The cowl of an airboat is set down by eye and should then find its place and stay there. Four seats do this, so we need 400 a year. Each sits in a 20.2 mm hole in a 3 mm aluminium arm. Take the arm's top face as zero. The tank lies 7 mm below it, and the cowl's inner surface ends up 5.7 mm above it. Bonded to the cowl is a disc magnet, 15 mm across and 5 mm thick, pointing down. Your part holds a second magnet, 10 x 2 mm, that must touch the first one; the pair then pulls 9 N. People miss by up to 3 mm when they lower the cowl. Afterwards it may not shift by more than a millimetre either way. Mud and herbicide get in.

The part is round and not magnetic, and its inside decides everything. I turn it from PVC bar, which stands herbicide and takes glue well; polyethylene would not.

A 20 mm shank, 4 mm long, is glued into the arm, and a 26 mm shoulder rests on top. Without glue, the magnets' 9 N would lift the part out with the cowl. The rim stands 4.6 mm above the arm, 1.1 mm below the cowl.

The small magnet is glued into a 10.2 mm seat on a 2.6 mm floor. The seat is 1.8 mm deep, so the magnet stands 0.2 mm proud and the cowl's magnet lands on it, not on plastic. Any gap would cost pull.

Above it is a 16.2 mm bore, which leaves the 15 mm magnet 0.6 mm to each side. A 45 degree funnel opens this to 22.2 mm at the rim, so a cowl set down 3.6 mm off still slides home.

The part in build123d (millimetres):

```python
"""Magnet cup. Holds a small magnet in the arm. The cowl's magnet slides down its funnel, and then the cowl can't shift.
z = 0 is the shank's lower end, 4 mm below the arm's top face"""

from build123d import *

LEAD_IN = 0.3  # the chamfer at the shank's lower end
CUP_D, CUP_H, CUP_SHANK, CUP_SHANK_H = 26, 8.6, 20, 4
CUP_FLOOR, CUP_STEP, CUP_SEAT, CUP_BORE, CUP_FUNNEL = 2.6, 4.4, 10.2, 16.2, 3


def turned_section(points):
    """The half section (radius, z) of a round piece."""
    with BuildSketch(Plane.XZ) as section:
        with BuildLine():
            Polyline(points, close=True)
        make_face()
    return section.sketch


r, shank, throat = CUP_D / 2, CUP_SHANK / 2, CUP_BORE / 2
section = turned_section([
    (0, 0), (shank - LEAD_IN, 0), (shank, LEAD_IN), (shank, CUP_SHANK_H), (r, CUP_SHANK_H), (r, CUP_H), (throat + CUP_FUNNEL, CUP_H),
    (throat, CUP_H - CUP_FUNNEL), (throat, CUP_STEP), (CUP_SEAT / 2, CUP_STEP), (CUP_SEAT / 2, CUP_FLOOR), (0, CUP_FLOOR),
])
with BuildPart() as cup:
    revolve(section)

result = cup.part
```
